Design the right-hand bracket that carries one soft pivot of a drone's camera mount. It stands on a 3 mm plate. Taking the plate's top and the upright line through the pivot as datum, the pivot axis is 15 mm up and runs sideways, an M3 screw comes up through the plate at 0, and an M3 bolt comes down into an arm 17.5 mm behind. Both lie 3 mm inboard of the face where the damper begins. The pivot's M3 screw passes through an 8 mm sleeve with flats 5.9 mm apart; the sleeve's end must sink 2.5 mm into the bracket and not turn. The link pulls with up to 85 N, at most 11 mm outboard of that face. It is used outdoors, and 400 are made a year.

The pull acts beside the bracket, so it tips the bracket as well as loading it: 85 N x 14 mm from mid-thickness is about 1.2 N m. I mill it from 6061-T6, 6 mm thick, and anodise it. At 400 a year a casting tool isn't worth buying.

The outline is a 13 mm wide upright with a round head about the pivot, on a 2 mm foot that reaches back under the arm bolt's head. That bolt then holds arm and bracket together. Fillets of 2.2 mm ease the corners where upright meets foot.

A slot 8.2 x 6 mm and 2.5 mm deep in the outboard face takes the sleeve's flats with 0.1 mm of play. It leaves 3.5 mm of metal behind it for the pivot screw to clamp. The M3 thread from below breaks into a 4 mm cross hole, so a tap can run right through, and 6 mm of thread remains.

CAD program (build123d, mm):

```python
"""Damper bracket. The right one, lying on its side: x forward, y up from the top plate, z outboard."""

from build123d import *

M3 = 3
M3_CLEAR = 3.2
INSIDE_R = 1.5  # smallest routed inside corner
PIVOT_H, FOOT_L, FOOT_T, BRACKET_W, BRACKET_T = 15, 17.5, 2, 13, 6
BRACKET_EYE_D, BRACKET_EYE_H = 4, 8
KEY_SLOT = (8.2, 6)
KEY_DEPTH = 2.5


def rounded(points):
    """A face through the corners (x, y, radius)."""
    with BuildSketch() as outline:
        Polygon(*[p[:2] for p in points], align=None)
        for x, y, radius in points:
            if radius:
                fillet(outline.vertices().sort_by_distance((x, y, 0))[0], radius)
    return outline.sketch


def key_slot():
    with BuildSketch() as slot:
        RectangleRounded(*KEY_SLOT, INSIDE_R)
    return slot.sketch


def bracket_outline():
    half = BRACKET_W / 2
    with BuildSketch() as outline:
        add(rounded([(half + 3, 0, 0), (half + 3, FOOT_T, 0), (half, FOOT_T, 2.2), (half, PIVOT_H, 0), (-half, PIVOT_H, 0), (-half, FOOT_T, 2.2), (-FOOT_L - 4.5, FOOT_T, 0), (-FOOT_L - 4.5, 0, 0)]))
        with Locations((0, PIVOT_H)):
            Circle(half)
    return outline.sketch


with BuildPart() as bracket:
    extrude(bracket_outline(), BRACKET_T)
    with Locations((0, PIVOT_H)):
        Hole(M3_CLEAR / 2)
    extrude(Pos(0, PIVOT_H, BRACKET_T) * key_slot(), -KEY_DEPTH, mode=Mode.SUBTRACT)
    with Locations((0, BRACKET_EYE_H)):
        Hole(BRACKET_EYE_D / 2)
    with Locations(Plane.XZ):
        with Locations((0, BRACKET_T / 2)):
            Hole(M3 / 2, BRACKET_EYE_H)
        with Locations((-FOOT_L, BRACKET_T / 2)):
            Hole(M3_CLEAR / 2, FOOT_T)

result = bracket.part
```
